A small cover closes the open top of each propeller hub on a toy quadcopter.

- The hub is PP. Its round seat is 4.51 mm across and 2.6 mm deep, with a narrow ledge at the bottom, open inside 3.96 mm.
- A shallow groove runs round the seat 0.8 mm above the ledge, reaching 4.72 mm across.
- The hub's top is 8.2 mm across and turns at up to 5,500 rpm.
- The cover is pushed in by hand at assembly and must stay in through vibration and crashes.
- It should look finished from above and have no edge to catch a finger.
- Mass on the rotor is unwelcome. Four go into each craft, 400,000 a year.

Nothing loads this cap but vibration and knocks, so it holds by its own fit: a PP moulding, 4.6 mm across in a 4.51 mm seat. PP gives enough for the 0.09 mm press.

A ring standing 0.06 mm proud clicks into the hub's groove, 0.8 mm above the ledge, and keeps the cap from creeping out. It is low and rounded, so the part can be pulled out of its cavity without a split tool. A 0.3 mm chamfer at the lower edge starts it in the seat.

The cap goes in 2.6 mm, where the ring and groove hold it; its chamfered lower edge hardly overlaps the ledge. Its dome then stands 0.8 mm above the hub, with no sharp edge.

The inside is hollow with a 0.9 mm wall, which saves mass and lets the skirt flex as it goes in. The gate sits at the lower ring, hidden once the cap is fitted.

The part in OpenSCAD (millimetres):

```openscad
// Hub cap.

$fn = 96;

LEAD_IN = 0.3;
CAP_D = 4.6;
CAP_DEPTH = 2.6;
CAP_DOME = 0.8;
CAP_WALL = 0.9;
// ring that keeps the cap in
CAP_BEAD = 0.06;
CAP_BEAD_Z = 0.8;
CAP_BEAD_R = 0.6;

r = CAP_D / 2;
inner = CAP_D / 2 - CAP_WALL;
top = CAP_DEPTH + CAP_DOME;

// The dome is a sphere cap from the rim up to the axis.
dome_h = top - (CAP_DEPTH - 0.3);
dome_r = (r * r + dome_h * dome_h) / (2 * dome_h);
dome_a = asin(r / dome_r);
dome_steps = 24;

// Half section of the cap, without its ring.
module cap_profile() {
    polygon(concat(
        [
            [0, top - 1.2],
            [inner, top - 1.4],
            [inner, 0],
            [r - LEAD_IN, 0],
            [r, LEAD_IN]
        ],
        [for (i = [dome_steps:-1:0])
            let (a = dome_a * i / dome_steps)
            [dome_r * sin(a), top - dome_r + dome_r * cos(a)]]
    ));
}

// The ring round the cap, kept clear of the hollow.
module cap_bead(z) {
    difference() {
        translate([CAP_D / 2 + CAP_BEAD - CAP_BEAD_R, z + CAP_BEAD_Z])
            circle(r = CAP_BEAD_R);
        square([(CAP_D - CAP_WALL) / 2, CAP_DEPTH]);
    }
}

rotate_extrude()
    union() {
        cap_profile();
        cap_bead(0);
    }
```
